The lid of a robot body rests on two long ledges, and this part keeps dripping water out of that joint. Measure along the ledge from mid-wheelbase (rear positive) and across it from the line of screws.
- The ledge reaches from 12 mm inboard to 26 mm outboard of the screw line. Its straight inner edge runs from −254 mm to past +276 mm.
- The lid sits 2 mm above the ledge on steel spacers, which must carry all the load.
- 8 mm spacers at −243 and +236 mm; 14 mm spacers at −167, −57, +53 and +163 mm.
- Screw heads of 5.5 mm under the lid at −214.3 and +210.3 mm.
- An M5 screw in the ledge, at 0 mm and 14.5 mm outboard of the screw line, tensions the drive belt. With the lid off, a key must reach it from above.
- Only two M4 screws hold the lid down on each ledge, and the lid is thin sheet with its long edges folded down. An aluminium rail, 40 × 16 mm and 410 mm long, is bolted on top of it along the screw line, at the 14 mm spacers.
- It must stay on the ledge when the lid is lifted. Outdoor temperatures. 1,000 a year, the same for left and right.

With so few screws and a thin lid, the seal has to be soft. I choose 3 mm sponge with an adhesive back. In the 2 mm gap it is squeezed by a third, at about 5 kPa. Over some 11,800 mm² that is 59 N a side, which two M4 screws hold easily. Nor may the lid bow up in the 479 mm between them. The rail, with about 8,300 mm⁴, bends by 5 × 0.11 × 479⁴ / (384 × 70,000 × 8,300) = 0.13 mm. The lid's folded sheet between the rail's last bolts and the screws gives about as much again, so some 0.7 mm of the 1 mm squeeze is left at mid-length.

The strip is 24 mm wide, centred on the screw line, and 530 mm long. Its outer edge ends 12 mm out, just where the thread of the belt's screw begins, so the key still gets in; it must not be made wider there. Being symmetric about that line, it fits either ledge. At the biggest holes 4.5 mm of foam is left on each side, so the seal is unbroken round every fixing.

The 8 mm holes fit the small spacers closely and keep them in place while the lid comes down. The same size clears the screw heads. The 14 mm spacers come down with the lid, so their holes are 15 mm. A steel-rule die cuts outline and holes in one stroke.

The part in CadQuery (millimetres):

```python
"""Deck gasket."""

import cadquery as cq

EDGE_Y = 276
RAIL_X = 147
RAIL_L = 410
RAIL_MID = -2
RAIL_PITCH = 110
RAIL_STUDS = [RAIL_MID + RAIL_PITCH * (k - 1.5) for k in range(4)]  # places of the 14 mm spacers
CAP_BOSS = 7
CAP_Y = RAIL_L / 2 + 0.3
CAP_SCREWS = [RAIL_MID + s * (CAP_Y + CAP_BOSS) for s in (-1, 1)]
DECK_SCREWS = [-243, 236]
GASKET_T = 3
SPACER_D = 8
RAIL_SPACER_D = 14
LEDGE_X = 135
LEDGE_Y = -254

gasket = (
    cq.Workplane("XY")
    .box(2 * (RAIL_X - LEDGE_X), EDGE_Y - LEDGE_Y, GASKET_T, centered=(True, True, False))
    .edges("|Z")
    .fillet(2)
    .translate((0, (LEDGE_Y + EDGE_Y) / 2, 0))
)
for row, d in ((DECK_SCREWS + CAP_SCREWS, SPACER_D), (RAIL_STUDS, RAIL_SPACER_D + 1)):
    holes = cq.Workplane("XY").pushPoints([(0, y) for y in row]).circle(d / 2).extrude(GASKET_T)
    gasket = gasket.cut(holes)

result = gasket
```
